- Foot of a free-standing column that holds a welding torch beside turning work.
- Column socket on top, in the middle: flange 70 mm across and 8 thick, with clearance holes for M6 × 16 screws at (±19.5, ±19.5) from the column's axis.
- The torch hangs up to 586 mm above the floor, and its hose can pull 40 N sideways in any direction.
- The underside lies flat on a concrete floor or a steel plinth, which may be drilled.
- People walk past it; spatter falls on it.
- 1,000 a year.

The hose tips the stand with 40 × 0.586 = 23 N m. A 200 mm square of 12.7 mm steel weighs 4 kg and resists with only 4 × 9.81 × 0.1 = 3.9 N m. Weight alone would need a plate nobody wants to carry, so I bolt it down: four 10 mm holes for M8 anchors, 150 mm apart. Tipping about one edge, the two far anchors then share 23 / 0.175, about 130 N.

The thickness also serves the socket. The M6 screws reach 8 mm past its flange, and 12.7 mm holds them in threads tapped straight into the plate, with no nuts underneath to keep it off the floor.

The outline is laser cut from S235, with corners rounded to 10 mm for passing feet. The holes are drilled, the edges tumbled, and the plate is powder coated.

The part in build123d (millimetres):

```python
"""Stand plate."""

from build123d import *

HEAVY_T = 12.7
ANCHOR_D = 10
ANCHOR_EDGE = 25
STAND_PLATE = 200
STAND_PLATE_R = 10
STAND_ANCHORS = [(u * (STAND_PLATE / 2 - ANCHOR_EDGE), v * (STAND_PLATE / 2 - ANCHOR_EDGE)) for u in (-1, 1) for v in (-1, 1)]
SOCKET_BOLT_M = 6
SOCKET_BOLTS = [(x, y) for x in (-19.5, 19.5) for y in (-19.5, 19.5)]


def at_z(z):
    """Drawn in x and y, extruded toward +z."""
    return Plane.XY.offset(z)


def oblong(plane, u0, u1, v0, v1, r=0):
    with BuildSketch(plane) as sketch:
        with Locations(((u0 + u1) / 2, (v0 + v1) / 2)):
            Rectangle(abs(u1 - u0), abs(v1 - v0))
        if r:
            fillet(sketch.vertices(), r)
    return sketch.sketch


def centred(plane, w, h, r=0, at=(0, 0)):
    return oblong(plane, at[0] - w / 2, at[0] + w / 2, at[1] - h / 2, at[1] + h / 2, r)


with BuildPart() as plate:
    extrude(centred(at_z(0), STAND_PLATE, STAND_PLATE, STAND_PLATE_R), HEAVY_T)
    with Locations(*SOCKET_BOLTS):
        Hole(SOCKET_BOLT_M / 2)
    with Locations(*STAND_ANCHORS):
        Hole(ANCHOR_D / 2)

result = plate.part
```
